- A dead driverless carrier, 2,600 kg loaded, is towed by screw-in eyes at its tail. This part holds one eye.
- The eye is a DIN 580 M16 with a 27 mm thread. Its ring's centre stands about 31 mm outside the skin.
- Pull: up to 2 kN, as much as 45 degrees off the axis.
- Datum: rear face of the tail bulkhead, to which the part is welded. The inside of the 2 mm tail skin is 122 mm behind it.
- A horizontal brace plate runs above, and may be welded to the part. The eye's axis is 20 mm below the brace's underside.
- A scanner looks out through a window whose top edge is 49 mm below that underside. Nothing may hang into its view.
- Made for 300 places a year.

An eye pulled at 45 degrees bends the socket where it meets the bulkhead. The sideways part of the pull is 1.4 kN, and its lever is 122 + 2 + 31 = 155 mm, which gives about 220 N m. A 40 mm square bar has a section modulus of 10,700 mm³, so the stress is 21 MPa. S235 is ample.

Square bar also puts a flat side against the brace, for a weld along its length. With the axis 20 mm down, the bar ends 40 mm below the brace and stays 9 mm above the scanner's window.

The bar is sawn to 122 mm, so it backs the skin where the eye's collar presses. The M16 hole is 36 mm deep, more than the eye's thread can reach. It is drilled and tapped after welding, so that weld distortion doesn't move it.

The part in FreeCAD (millimetres):

```python
"""Tow socket, drawn standing on end: z = 0 is the bulkhead's rear face, and z points back to the tail skin."""

import FreeCAD as App
import Part
from FreeCAD import Vector

TAIL = 1610
SKIRT_T = 2
WALL_T = 6
WEB_REAR = 1480
EYE_THREAD = 16
TOW_BAR = 40
TOW_TAP_DEPTH = 36
TOW_L = TAIL - SKIRT_T - WEB_REAR - WALL_T

socket = Part.makeBox(TOW_BAR, TOW_BAR, TOW_L, Vector(-TOW_BAR / 2, -TOW_BAR / 2, 0))
socket = socket.cut(Part.makeCylinder(EYE_THREAD / 2, TOW_TAP_DEPTH, Vector(0, 0, TOW_L - TOW_TAP_DEPTH)))

result = socket
Part.show(result)
```
